A rack rail for a battery pack has to reach rear posts at different depths. This sliding piece closes the distance on the right-hand side; 3,000 are needed a year, from a shop without dedicated dies.

Positions are from the main rail's rear end (x rearward), its pack-side face (y outward) and its mid-height (z).

- Rear post face: anywhere from x 38 to 138.
- Post screws: M5, y 11, z ±6.35 and ±22.225, driven from behind.
- Main rail: web's outer face at y 2.5. Its two guides have inner radius 4.9 centred at y 7.4, z ±36.6, and lips with inner faces at y 12.3, ending at z ±31. The upper guide runs on forward; the lower one ends 102 mm ahead of the datum.
- Nothing may project inboard of y 0.
- It must slide by hand, stop before closing fully and not pull out.
- Rear-post reaction: 160 N vertical at x 138 (187 N at x 38), 125 N sideways; 1.5 times the vertical load without yielding.
- Indoors; electrically bonded to rail and rack.

The guides fix the section: a web at y 2.9 with an outward open hem along each edge, 82.2 mm high overall, leaving 0.4 mm of play a side. I fold it from 2.5 mm S355 on a press brake after turret punching, then zinc plate it so that it still conducts.

The 254 mm length lets the rear face reach x 153 with 101 mm still in the guides. There the vertical moment is 160 × 153 = 24 N·m, only about 11 MPa in the web alone. The sideways 125 N would put about 250 MPa in a flat web, so the hems matter more for stiffness that way.

A 14° joggle brings the rear flange back to y 0 and its four M5 threads to y 11. Square shoulders 22 mm ahead of the rear face stop it closing on the guide ends. A tab at the lower hem's inner end, turned outward after fitting, catches 4.1 mm of the lower guide's lip.

The part in CadQuery (millimetres):

```python
"""Right rail extension."""

from math import radians, sqrt, tan
import cadquery as cq

T = 2.5  # the same sheet as the main rail
R = 2  # inside radius of flanges, joggle and hems
BEND = R + T
CORNER = 3
RELIEF = 8  # round-ended notch where a hem ends
PLAY = 0.4  # all round the extension in its guides
FLANGE_W = 18
HOLE_Y = 11
REAR_HOLES = (-22.225, -6.35, 6.35, 22.225)  # from mid-height
THREAD = 5  # M5, for countersunk screws in washers that centre them in the posts' square holes
COLLAR_H = 1  # drawn from the hole's own metal and roll-tapped
HEIGHT = 88  # over the main rail's guides
GUIDE_R = BEND + PLAY
GUIDE_Z = HEIGHT / 2 - GUIDE_R - T  # where guides and hems leave their webs, from the middle
EXT_L = 254
EXT_Y = T + PLAY  # its web lies this far outside the main web
HEM_DEPTH = 21
TAB_H, TAB_L = 83, 22
HEM_X = TAB_L + RELIEF  # the hems start this far from the rear face
JOGGLE_X = 9  # the joggle brings the rear flange into line with the main web's inner face
JOGGLE_ANGLE = 14  # shallow enough for the brake
JOGGLE_END = JOGGLE_X + EXT_Y / tan(radians(JOGGLE_ANGLE))
STOP_W, STOP_H = 8, 15  # pull-out stop: the lower hem's end is turned outward after fitting and meets the lower guide's lip
STOP_Y, STOP_Z = EXT_Y + T + 2 * R, HEM_DEPTH - BEND - GUIDE_Z - STOP_H


def hem(radius, depth, length):
    """An edge folded outward and down. Its root runs along +x from the origin."""
    outer = radius + T
    return (
        cq.Workplane("YZ")
        .moveTo(0, 0)
        .threePointArc((outer, outer), (2 * outer, 0))
        .lineTo(2 * outer, outer - depth)
        .lineTo(2 * outer - T, outer - depth)
        .lineTo(2 * outer - T, 0)
        .threePointArc((outer, radius), (T, 0))
        .close()
        .extrude(length)
    )


def flange(width, height, holes=()):
    """A square fold that leaves a web at x = -BEND, its face at x = 0, with tapped collars at the heights given."""
    c = sqrt(0.5)
    fold = (
        cq.Workplane("XY")
        .moveTo(-BEND, 0)
        .threePointArc((-BEND + BEND * c, BEND - BEND * c), (0, BEND))
        .lineTo(0, width)
        .lineTo(-T, width)
        .lineTo(-T, BEND)
        .threePointArc((-BEND + R * c, BEND - R * c), (-BEND, T))
        .close()
        .extrude(height)
        .edges("|X and >Y")
        .fillet(CORNER)
    )
    for z in holes:
        plane = cq.Workplane("YZ", origin=(0, HOLE_Y, z))
        collar = plane.circle((THREAD + T) / 2).extrude(-(T + COLLAR_H))
        bore = plane.circle(THREAD / 2).extrude(-(T + COLLAR_H))
        fold = fold.union(collar).cut(bore)
    return fold


def extension_channel():
    """An extension without its stop. Origin: at half height on the rear face, in line with the main web's inner face. x runs forward, opposite to the brief's x."""
    # web with its joggle, from above
    shift = T / 2 * tan(radians(JOGGLE_ANGLE / 2))
    near = cq.selectors.NearestToPointSelector
    web = (
        cq.Workplane("XY", origin=(0, 0, -TAB_H / 2))
        .polyline([
            (BEND, 0),
            (JOGGLE_X + shift, 0),
            (JOGGLE_END + shift, EXT_Y),
            (EXT_L, EXT_Y),
            (EXT_L, EXT_Y + T),
            (JOGGLE_END - shift, EXT_Y + T),
            (JOGGLE_X - shift, T),
            (BEND, T),
        ])
        .close()
        .extrude(TAB_H)
        .edges(near((JOGGLE_X - shift, T, 0)) + near((JOGGLE_END + shift, EXT_Y, 0)))
        .fillet(R)
        .edges(near((JOGGLE_X + shift, 0, 0)) + near((JOGGLE_END - shift, EXT_Y + T, 0)))
        .fillet(BEND)
    )
    # its outline, from the side
    outline = (
        cq.Workplane("XZ")
        .moveTo(BEND, 0)
        .lineTo(EXT_L, 0)
        .lineTo(EXT_L, GUIDE_Z)
        .lineTo(HEM_X, GUIDE_Z)
        .threePointArc((HEM_X - RELIEF / 2, GUIDE_Z - RELIEF / 2), (TAB_L, GUIDE_Z))
        .lineTo(TAB_L, TAB_H / 2)
        .lineTo(BEND, TAB_H / 2)
        .close()
        .extrude(-(EXT_Y + T))
        .mirror("XY", union=True)
    )
    upper_hem = hem(R, HEM_DEPTH, EXT_L - HEM_X).translate((HEM_X, EXT_Y, GUIDE_Z))
    rear_flange = (
        flange(FLANGE_W, TAB_H, [TAB_H / 2 + z for z in REAR_HOLES])
        .rotate((0, 0, 0), (0, 1, 0), 180)
        .translate((0, 0, TAB_H / 2))
    )
    return (
        web.intersect(outline)
        .union(upper_hem)
        .union(upper_hem.mirror("XY"))
        .union(rear_flange)
    )


# pull-out stop
stop = flange(STOP_W, STOP_H).translate((EXT_L + BEND, STOP_Y, STOP_Z))

result = extension_channel().union(stop)
```
